- Fixed body of a ceiling-hung delta robot; carries three arm drives, 120° apart. 500 a year.
- Datum: robot centre, shoulder height; per leg, x outward, y along the shoulder axis at x = 185.
- Drive: 140 mm case from y = 58; flange seats at y = 140, eight M6 on 164.
- Motor cover: y = 212, rim 238 × 304, seven M6.
- Arm hub, radius 103, turns up to y = 53.
- Buffers 30 × 20, M8, at radius 120, y = 36, stop 22 mm dogs centred 82.5° above and 121.5° below level; 3.3 kN.
- Mastering pin of 8: radius 126, 40.5° above level.
- Frame face z = 272; at (232, 322) a 10 mm dowel, with an M16 32 mm either side along x.
- Lid: z = 330, 350 across, twelve M6 on 324.
- M32 cable gland underneath, central.
- Lifting eyes: one M12 per leg at (235, 255), seated at z = 313.
- M5 earth screw inside, at (-55, -15) in the first leg's axes, z = 207; M5 cable clamp outside, on the housing of the leg at 240°, x = 69, y = 120, shoulder height.
- 400 N m per drive; robot 161 kg.
- Hosed down, IP67.

One hollow body has to hold three drives in line, hang from the frame and keep water out. I cast it in A356 in sand, with 12 mm walls, and mill only the seats.

Each drive gets a round-bottomed housing along its axis, and a central crown ties the three together. A low ring on the housing's face stands at y = 55, which leaves the arm's hub 2 mm. The reducer is held in a 140 mm bore beside its seat; in front of that the tunnel is cored wider, so there is little to machine.

Lugs reach out over the frame, and each M16 clamps 51 mm of metal. The buffers stand on lugs 26 mm thick, cast on the housing, to take 3.3 kN.

Walls of 12 mm cannot feed the heavy seats, so two inside ribs in each housing, about 28 mm thick with their wall, lead metal down to them. The 290 mm hatch lets the core out and the harnesses in.

CAD program (CadQuery, mm):

```python
"""Base."""

from math import atan2, cos, degrees, radians, sin, tan
import cadquery as cq

SHOULDER_R = 185  # centre line to each shoulder axis
ARM_X, ARM_DROP = 418, 40  # elbow ball line: along the arm and under its middle
ARM_SET = degrees(atan2(ARM_DROP, ARM_X))
ARM_UP, ARM_DOWN = 40, 90  # range of the three arms from level
THIRDS, SIDES = (0, 120, 240), (1, -1)
DRAFT = 1.2
SLOPE = tan(radians(DRAFT))
LEAD = 0.5
PITCH = {4: 0.7, 5: 0.8, 6: 1, 8: 1.25, 10: 1.5, 12: 1.75}
THREAD = {4: 11, 5: 11, 6: 14, 8: 16, 12: 24}  # usual depths in aluminium
CLEAR = {4: 4.5, 5: 5.5, 6: 6.6, 8: 9, 16: 17.5}
BASE_WALL, BASE_PARTING = 12, 306
HOUSING_R, HOUSING_BACK, HOUSING_FRONT, HOUSING_TOP, HOUSING_ROUND = 116, 58, 204, 320, 14
CROWN_PLAN = ((128, -168), (220, -78), (220, 78))
CROWN_FLOOR, CROWN_KNEE, CROWN_TOP, CROWN_TAPER, CROWN_ROUND = 190, 243, 325, 0.52, 18
GUSSET, GUSSET_Y = ((100, 193), (226, 193), (292, 266), (293, 318.5), (100, 318.5)), 34
LUG_PLAN = ((95, 170), (300, 170), (300, 358), (170, 358))
LUG_UNDER, LUG_TOP, LUG_ROUND = 278, 315, 10
PAD_AT, PAD_SIZE, PAD_Z, PAD_ROUND, PAD_TAPER = (232, 322), (104, 44), 272, 12, 10  # rests on the frame
MOUNT_PITCH, MOUNT_SPOT, MOUNT_DOWEL = 64, 32, 10  # two M16 and a dowel in each pad
SEAT_AT, SEAT_SIZE, SEAT_TOP = (235, 325), (124, 58), 325  # raised seat of the mounting bolts
EYE_AT, SPOT_DEPTH = (235, 255), 2
RIM_R, RIM_IN, RIM_BACK, RIM_FACE = 119, 94, 186, 212  # seat of the motor cover
TUBE_R, TUBE_IN, TUBE_LAND, RIB_T = 91, 74, 16, 9  # seat of the reducer
FEED_W, FEED_T = 60, 28  # two inside ribs lead the melt down, from the lug to the rim and from the gusset to stop and seat; thick with their wall
FEED_BACK = ((140, 50), (205, 50), (205, 175), (278, 262), (278, HOUSING_TOP), (214, HOUSING_TOP), (214, 244), (140, 208))
HATCH_R, HATCH_IN, HATCH_UNDER, HATCH_Z, HATCH_SCREW_R = 175, 145, 304, 330, 162
STOP_R, STOP_Y, OVERRUN = 120, 36, 2  # a dog of the arm meets its pad so many degrees past the range
STOP_PAD = (30, 20)
STOP_LUG_T = 26
HUB_RING_FACE = 55  # a low ring on each housing faces the hub
STOP_LUG = ((103, 19), (137, 19), (137, 58), (100, 98), (84, 98), (84, 62), (103, 58))  # along the dog, y
ZERO_R, ZERO_PIN, ZERO_DEPTH = 126, 8, 14  # for mastering, a pin passes through the upper dog into the base when the arm is level
CLIP_Y = 120
EARTH_BOSS = (-55, -15, CROWN_FLOOR + BASE_WALL + 5)
CASE_D = 140
CASE_SEAT = 140
CASE_BACK = 150
CASE_SCREW_R = 82
CASE_THREAD = 17
GLAND_D = 32
COVER_RISE = 66  # between the centres of its two round ends
COVER_SCREW_R = 109
HUB_R = 103
DOG_ANGLE = 35
DOG_W = 22
ALONG_Y = cq.Location(cq.Plane((0, 0, 0), (-1, 0, 0), (0, 1, 0)))
FLIP = cq.Location((0, 0, 0), (1, 0, 0), 180)


def pos(x, y, z=0):
    return cq.Location((x, y, z))


def turn_y(angle):
    return cq.Location((0, 0, 0), (0, 1, 0), angle)


def turn_z(angle):
    return cq.Location((0, 0, 0), (0, 0, 1), angle)


def polar(r, angle):
    return r * cos(radians(angle)), r * sin(radians(angle))


def circle_of(r, count, start=0):
    return [polar(r, start + k * 360 / count) for k in range(count)]


def on(points, z, frame=cq.Location(), flip=False):
    """Places on a face at height z of a frame; their z points out of the face."""
    return [frame * pos(x, y, z) * (FLIP if flip else cq.Location()) for x, y in points]


COVER_SCREWS = [polar(COVER_SCREW_R, a) for a in (210, 270, 330)] + [(x, y + COVER_RISE) for x, y in (polar(COVER_SCREW_R, a) for a in (0, 60, 120, 180))]
CASE_SCREWS = circle_of(CASE_SCREW_R, 8, 22.5)
HATCH_SCREWS = circle_of(HATCH_SCREW_R, 12, 15)
MOUNT_HOLES = [(PAD_AT[0] + s * MOUNT_PITCH / 2, PAD_AT[1]) for s in SIDES]
BASE_LEGS = [turn_z(a) for a in THIRDS]
BASE_AXES = [leg * pos(SHOULDER_R, 0) * ALONG_Y for leg in BASE_LEGS]
STOP_DOGS = ((ARM_SET + ARM_UP + OVERRUN + DOG_ANGLE, 1), (ARM_SET - ARM_DOWN - OVERRUN - DOG_ANGLE, -1))  # where each dog stops, and which way it was going
STOP_SEATS = [(leg * pos(SHOULDER_R, 0) * turn_y(-a) * pos(0, 0, s * (DOG_W / 2 + STOP_PAD[1])), s) for leg in BASE_LEGS for a, s in STOP_DOGS]
STOP_FACES = [seat * pos(STOP_R, STOP_Y) * turn_y(90 + 90 * s) for seat, s in STOP_SEATS]
EYE_FACES = [leg * pos(*EYE_AT, LUG_TOP - SPOT_DEPTH) for leg in BASE_LEGS]
MOUNT_FACES = [p for leg in BASE_LEGS for p in on(MOUNT_HOLES, SEAT_TOP - SPOT_DEPTH, leg)]
DOWEL_FACES = [leg * pos(*PAD_AT, SEAT_TOP) for leg in BASE_LEGS]
MOUNT_SOLES, DOWEL_SOLES = ([p for leg in BASE_LEGS for p in on(points, PAD_Z, leg, flip=True)] for points in (MOUNT_HOLES, [PAD_AT]))
ZERO_ANGLE = 180 - ARM_SET - DOG_ANGLE
BASE_ZERO = polar(ZERO_R, ZERO_ANGLE)
ZERO_FACES = [axis * pos(*BASE_ZERO, HOUSING_BACK - 2) * FLIP for axis in BASE_AXES]
CLIP_FACE = BASE_LEGS[2] * pos(SHOULDER_R, CLIP_Y) * turn_y(-90 - DRAFT) * pos(2, 0, HOUSING_R)


def placed(body, places):
    """Copies of a body at all the places."""
    return cq.Workplane().newObject([body.val().moved(p) for p in places])


def disc(d, z0, z1):
    return cq.Workplane(origin=(0, 0, z0)).circle(d / 2).extrude(z1 - z0)


def cone(r0, r1, z0, z1):
    return cq.Workplane(obj=cq.Solid.makeCone(r0, r1, z1 - z0, cq.Vector(0, 0, z0)))


def turned(profile):
    """A solid of revolution about z from (radius, z) corners."""
    return cq.Workplane("XZ").polyline(profile).close().revolve(360, (0, 0, 0), (0, 1, 0))


def holes(places, d, depth):
    return placed(disc(d, -depth, 0.5), places)


def countersinks(places, d):
    """Breaks the edge at the mouth of each hole."""
    return placed(cone(d / 2 - 2 * LEAD, d / 2 + 4 * LEAD, -3 * LEAD, 3 * LEAD), places)


def tap_drill(d):
    return round(d - PITCH[d] + 0.01, 1)


def tapped(places, d, depth=None):
    """Blind threads, with two pitches of core hole under them."""
    depth = depth or THREAD[d]
    core, end = tap_drill(d) / 2, -depth - 2 * PITCH[d]
    hole = turned([(0, 0.5), (0, end), (core, end), (core, -depth), (d / 2, -depth), (d / 2, 0.5)])
    return placed(hole, places)


def rounded_polygon(points, r, corners=None):
    return cq.Sketch().polygon([*points, points[0]]).vertices(corners).fillet(r)


def rounded_rect(size, r):
    return cq.Sketch().rect(*size).vertices().fillet(r)


def cover_plate(r, z0, z1):
    """A plate with the outline of the motor cover."""
    return cq.Workplane(origin=(0, COVER_RISE / 2, z0)).slot2D(COVER_RISE + 2 * r, 2 * r, 90).extrude(z1 - z0)


def drafted(back, front, z=0):
    """The space between a back and a front that lean out by the draft; their y is given at height z."""
    low, high = -400, 400
    return (
        cq.Workplane("YZ")
        .polyline([
            (back - (low - z) * SLOPE, low),
            (front + (low - z) * SLOPE, low),
            (front + (high - z) * SLOPE, high),
            (back - (high - z) * SLOPE, high),
        ])
        .close()
        .extrude(400)
    )


def housing_body(wall=0):
    """One drive housing, or with a wall the room in it."""
    r, top = HOUSING_R - wall, HOUSING_TOP - wall
    x, z = polar(r, -DRAFT)
    wide = x + (top - z) * SLOPE
    return (
        cq.Workplane("XZ")
        .moveTo(SHOULDER_R - x, z)
        .threePointArc((SHOULDER_R, -r), (SHOULDER_R + x, z))
        .lineTo(SHOULDER_R + wide, top)
        .lineTo(SHOULDER_R - wide, top)
        .close()
        .extrude(-2 * HOUSING_FRONT)
        .intersect(drafted(HOUSING_BACK + wall, HOUSING_FRONT - wall))
        .edges()
        .filter(lambda e: abs(e.Center().z - z) > 0.01)
        .fillet(wall / 3 or HOUSING_ROUND)
    )


def crown_body(wall=0):
    """The middle of the base, which ties the three housings together, or the room in it."""
    plan = [cq.Vector(*(leg * pos(x, y)).toTuple()[0]) for leg in BASE_LEGS for x, y in CROWN_PLAN]
    reach = CROWN_PLAN[1][0]
    levels = ((CROWN_FLOOR + wall, CROWN_TAPER * reach - wall / 4), (CROWN_KNEE + 0.6 * wall, reach - wall), (CROWN_TOP - wall, reach - wall + 3))
    rings = [[p * (size / reach) + cq.Vector(0, 0, z) for p in plan] for z, size in levels]
    facets = [[a[k - 1], a[k], b[k], b[k - 1]] for a, b in zip(rings, rings[1:]) for k in range(len(plan))]
    faces = [cq.Face.makeFromWires(cq.Wire.makePolygon(f, close=True)) for f in [rings[0][::-1], *facets, rings[-1]]]
    body = cq.Solid.makeSolid(cq.Shell.makeShell(faces))
    return cq.Workplane(obj=body).edges().fillet(CROWN_ROUND - wall)


def lug_body():
    pad = (
        cq.Workplane(origin=(*PAD_AT, LUG_UNDER))
        .placeSketch(rounded_rect(PAD_SIZE, PAD_ROUND))
        .extrude(PAD_Z - LUG_UNDER, taper=PAD_TAPER)
    )
    seat = (
        cq.Workplane(origin=(*SEAT_AT, BASE_PARTING))
        .placeSketch(rounded_rect(SEAT_SIZE, 2 * LUG_ROUND))
        .extrude(SEAT_TOP - BASE_PARTING, taper=3)
    )
    return (
        cq.Workplane(origin=(0, 0, LUG_TOP))
        .placeSketch(rounded_polygon(LUG_PLAN, 2 * LUG_ROUND))
        .extrude(LUG_UNDER - LUG_TOP, taper=2)
        .faces("|Z").edges().fillet(LUG_ROUND)
        .union(pad)
        .faces("<Z").edges().chamfer(LEAD)
        .union(seat)
        .faces(">Z").edges().fillet(3)
    )


def gusset_body():
    return (
        cq.Workplane("XZ")
        .placeSketch(rounded_polygon(GUSSET, 12))
        .extrude(-(HOUSING_BACK + 20))
        .intersect(drafted(GUSSET_Y, HOUSING_FRONT, BASE_PARTING))
        .faces("<Y").edges().fillet(8)
    )


def base_body():
    """The outside of the base."""
    rim = (
        cover_plate(RIM_R, RIM_BACK, RIM_FACE)
        .faces("<Z").edges().chamfer(5)
        .faces(">Z").edges().chamfer(LEAD)
    )
    stop = (
        cq.Workplane(origin=(0, 0, -STOP_LUG_T / 2))
        .placeSketch(rounded_polygon(STOP_LUG, 12, "<Y or >X"))
        .extrude(STOP_LUG_T)
    )
    hatch = cone(HATCH_R + 1.5, HATCH_R, LUG_TOP, HATCH_Z).faces(">Z").edges().chamfer(LEAD)
    base = crown_body()
    for limb in (housing_body(), lug_body(), gusset_body()):
        base = base.union(placed(limb, BASE_LEGS))
    return (
        base.union(placed(disc(2 * HUB_R, HUB_RING_FACE, HOUSING_BACK + 6), BASE_AXES))
        .union(placed(rim, BASE_AXES))
        .union(placed(stop, [seat * pos(0, 0, s * STOP_LUG_T / 2) for seat, s in STOP_SEATS]))
        .union(hatch)
    )


def base_room(prints=1):
    """The cored room in the base, with its seven openings carried out by prints."""
    land = CASE_SEAT - TUBE_LAND
    rib = cq.Workplane(origin=(HOUSING_R - BASE_WALL, 0, HOUSING_BACK)).box(40, RIB_T, CASE_SEAT - HOUSING_BACK - 4, centered=(True, True, False))
    # the boss for the zero pin runs into the seat, which feeds it
    zero_boss = (
        cq.Workplane(origin=(*polar((ZERO_R + TUBE_R) / 2, ZERO_ANGLE), HOUSING_BACK))
        .slot2D(ZERO_R - TUBE_R + 3 * ZERO_PIN, 3 * ZERO_PIN, ZERO_ANGLE)
        .extrude(ZERO_DEPTH + 6)
    )
    seat = (
        disc(2 * TUBE_R, HOUSING_BACK, CASE_SEAT)
        .union(placed(rib, [turn_z(a) for a in (0, 180, 270)]))
        .union(zero_boss)
    )
    rim = cover_plate(RIM_R, RIM_BACK + 2, RIM_BACK + 42)
    window = cover_plate(RIM_IN, RIM_BACK - 10, RIM_FACE + prints)
    back_feed = (
        cq.Workplane("XZ", origin=(0, HUB_RING_FACE, 0))
        .placeSketch(rounded_polygon(FEED_BACK, 12))
        .extrude(-FEED_T)
        .faces(">Y").edges().fillet(6)
    )
    front_feed = (
        cq.Workplane(origin=(SHOULDER_R, HOUSING_FRONT + 3, RIM_IN))
        .placeSketch(rounded_rect((FEED_W, 2 * FEED_T), 4))
        .extrude(HOUSING_TOP - RIM_IN)
    )
    front, bore = HOUSING_BACK - 4 - prints, CASE_D / 2
    tunnel = turned([(0, front), (TUBE_IN, front), (TUBE_IN, land - 4), (bore, land), (bore, CASE_BACK), (0, CASE_BACK)])
    axis = BASE_AXES[:1]
    chamber = (
        housing_body(BASE_WALL)
        .cut(placed(seat, axis))
        .cut(placed(rim, axis))
        .cut(back_feed)
        .cut(front_feed)
        .union(placed(tunnel, axis))
        .union(placed(window, axis))
    )
    return (
        crown_body(BASE_WALL)
        .union(placed(chamber, BASE_LEGS))
        .cut(disc(2 * HATCH_R, HATCH_UNDER - 3, HATCH_Z))
        .cut(placed(cone(12, 9, -6, 0), [pos(*EARTH_BOSS)]))
        .union(disc(2 * HATCH_IN, HATCH_UNDER - 10, HATCH_Z + prints))
    )


def make_base():
    return (
        base_body()
        .cut(base_room())
        .cut(placed(cone(CASE_D / 2 - 1, CASE_D / 2 + 1, CASE_SEAT - 2, CASE_SEAT), BASE_AXES))
        .cut(tapped([p for axis in BASE_AXES for p in on(CASE_SCREWS, CASE_SEAT, axis)], 6, CASE_THREAD))
        .cut(tapped([p for axis in BASE_AXES for p in on(COVER_SCREWS, RIM_FACE, axis)] + on(HATCH_SCREWS, HATCH_Z), 6))
        .cut(placed(disc(MOUNT_SPOT, 0, 10), MOUNT_FACES + EYE_FACES))
        .cut(holes(MOUNT_FACES, CLEAR[16], SEAT_TOP - PAD_Z))
        .cut(holes(DOWEL_FACES, MOUNT_DOWEL, SEAT_TOP - PAD_Z + 1))
        .cut(countersinks([face * pos(0, 0, SPOT_DEPTH) for face in MOUNT_FACES + EYE_FACES], MOUNT_SPOT))
        .cut(countersinks(MOUNT_FACES + MOUNT_SOLES, CLEAR[16]))
        .cut(countersinks(DOWEL_FACES + DOWEL_SOLES, MOUNT_DOWEL))
        .cut(countersinks([pos(0, 0, HATCH_Z)], 2 * HATCH_IN))
        .cut(tapped(EYE_FACES, 12))
        .cut(tapped([CLIP_FACE, pos(*EARTH_BOSS)], 5))
        .cut(holes(STOP_FACES, CLEAR[8], STOP_LUG_T + 1))
        .cut(holes(ZERO_FACES, ZERO_PIN, ZERO_DEPTH))
        .cut(holes([pos(0, 0, CROWN_FLOOR) * FLIP], GLAND_D, BASE_WALL + 1))
    )


result = make_base()
```
